Behind the mouth of a small talking robot sits a 3 W loudspeaker, and this part covers it: sound must get out, fingers and pens must stay off the cone, and from outside it should look like a dark mouth. The opening in the head's shell has round ends and is 34.5 mm high and 24.5 mm wide. Inside, a flat seat 2.75 mm wide surrounds it; take that as the datum. The opening's bevelled rim begins 3.5 mm in front of the seat. The loudspeaker, 44 x 30 mm, is screwed to the shell with its front 2.6 mm behind the seat, and may press on what lies between. Nothing may buzz. It is used indoors, and 30 are needed a year.

Many small, clean holes in a thin face suit black resin printing, face up. The colour goes right through, so no paint can clog them.

The part is a shallow tray. Its flange is 39 x 29 mm and 1.2 mm thick, and lies on the seat from inside. That leaves 1.4 mm to the loudspeaker for a squeezed foam ring, which clamps the grille, seals the sound path and stops any buzz, so no screws or clips are needed.

The body is 34.2 x 24.2 mm, 0.15 mm clear of the opening all round. It stands 3.3 mm forward of the seat, so its face ends just behind the start of the bevel. It is hollowed from behind to a wall and face of 1.2 mm, which gives the cone free air in front.

The holes are 1.5 mm across, too small for a pen, at 2.7 mm pitch in a hexagonal pattern. Within the pattern 28% of the area is open.

The part in FreeCAD (millimetres):

```python
"""Mouth grille. Its flange seats on z = 0, and its face looks along +z."""

import math
import FreeCAD as App
import Part
from FreeCAD import Vector

MOUTH = (34.5, 24.5)
MOUTH_SEAT, GRILLE_Y, GRILLE_T, GRILLE_RIM, GRILLE_HOLE, GRILLE_PITCH = -71.5, -74.8, 1.2, 2.25, 1.5, 2.7


def bores(shape, places, d, length):
    return shape.cut([Part.makeCylinder(d / 2, length, p) for p in places])


def mouth_outline(grow, z=0):
    r, straight = MOUTH[1] / 2 + grow, (MOUTH[0] - MOUTH[1]) / 2
    a, b = Vector(r, -straight, z), Vector(r, straight, z)
    c, d = Vector(-r, straight, z), Vector(-r, -straight, z)
    edges = [
        Part.LineSegment(a, b).toShape(),
        Part.Arc(b, Vector(0, straight + r, z), c).toShape(),
        Part.LineSegment(c, d).toShape(),
        Part.Arc(d, Vector(0, -straight - r, z), a).toShape(),
    ]
    return Part.Face(Part.Wire(edges))


depth, reach = MOUTH_SEAT - GRILLE_Y, MOUTH[1] / 2 - 3
grille = mouth_outline(GRILLE_RIM).extrude(Vector(0, 0, -GRILLE_T))
grille = grille.fuse(mouth_outline(-0.15).extrude(Vector(0, 0, depth))).removeSplitter()
grille = grille.cut(mouth_outline(-0.15 - GRILLE_T, -GRILLE_T).extrude(Vector(0, 0, depth)))

# 9 columns of 13, every other column half a pitch higher
spots = []
for i in range(9):
    for j in range(13):
        shift = 0.25 if i % 2 else -0.25
        spots.append(Vector((i - 4) * GRILLE_PITCH * math.sqrt(3) / 2, (j - 6 + shift) * GRILLE_PITCH, 0))
straight = (MOUTH[0] - MOUTH[1]) / 2
grille = bores(grille, [p for p in spots if math.hypot(p.x, max(abs(p.y) - straight, 0)) < reach], GRILLE_HOLE, depth)  # sound holes

result = grille
Part.show(result)
```
